- A cross tube carries a car's sills on a lifting fixture. Two of these parts hold the tube down, one on each side of the vehicle.
- Datum: X from the tube's axis, Y from the vehicle's centre line.
- Above: the steel tube, 120 mm wide. Its sill pads are at Y ±760 and press with up to 9.2 kN each.
- Below: a 3 mm deck sheet on a steel bar 80 mm wide, centred on Y 320 and 15 mm thick. It has M12 threads at X 100 and 190, Y 295 and 345.
- The deck ends at X -56 at one of the tubes. Room: X -56 to 250, Y up to 470.
- If the car comes down on one side first, the far foot is pulled up with 9.2 x 440/640 = 6.3 kN.
- One shape for all positions. 400 a year.

All screws must stand on one side of the tube, because the deck ends under its other edge. So the plate works as a short lever when the tube pulls up, and that sets its thickness.

At the nearer screws, 100 mm from the tube's axis, 6.3 kN gives 0.63 kN m. On 20 mm S355, less the two holes, this is 52 MPa.

The plate is cut to 268 x 210 mm, from X -48 to 220 and Y 250 to 460. Its length across the vehicle gives the tube 210 mm of weld. The four holes are 13.5 mm, for M12 with some play. The nearer ones leave 31 mm between screw head and tube for a key.

A flat plate can be turned over, so one shape fits both sides.

The model, in build123d:

```python
"""Outrigger foot."""

from build123d import *

CLEAR = {3: 3.4, 4: 4.5, 5: 5.5, 6: 6.6, 8: 9, 10: 11, 12: 13.5, 16: 17.5, 24: 26}  # ISO 273, medium
NOSE_X = 2190
FOOT_X, FOOT_Y, FOOT_T = (-48, 220), (250, 460), 20
BEAM_Y = 320
FOOT_BOLTS = [(x, BEAM_Y + y) for x in (100, 190) for y in (-25, 25)]


def holes(diameter, points, on=Plane.XY, depth=None):
    """Holes square to a plane, right through or to a depth."""
    with Locations(*[on.location * Pos(*point) for point in points]):
        Hole(diameter / 2, depth or NOSE_X)


def span(x0, x1, y0, y1, radius=0, mode=Mode.ADD):
    """A rectangle between its limits, in the open sketch."""
    with Locations(((x0 + x1) / 2, (y0 + y1) / 2)):
        if radius:
            RectangleRounded(abs(x1 - x0), abs(y1 - y0), radius, mode=mode)
        else:
            Rectangle(abs(x1 - x0), abs(y1 - y0), mode=mode)


with BuildPart() as foot:
    with BuildSketch():
        span(*FOOT_X, *FOOT_Y, 5)
    extrude(amount=FOOT_T)
    holes(CLEAR[12], FOOT_BOLTS)

result = foot.part
```
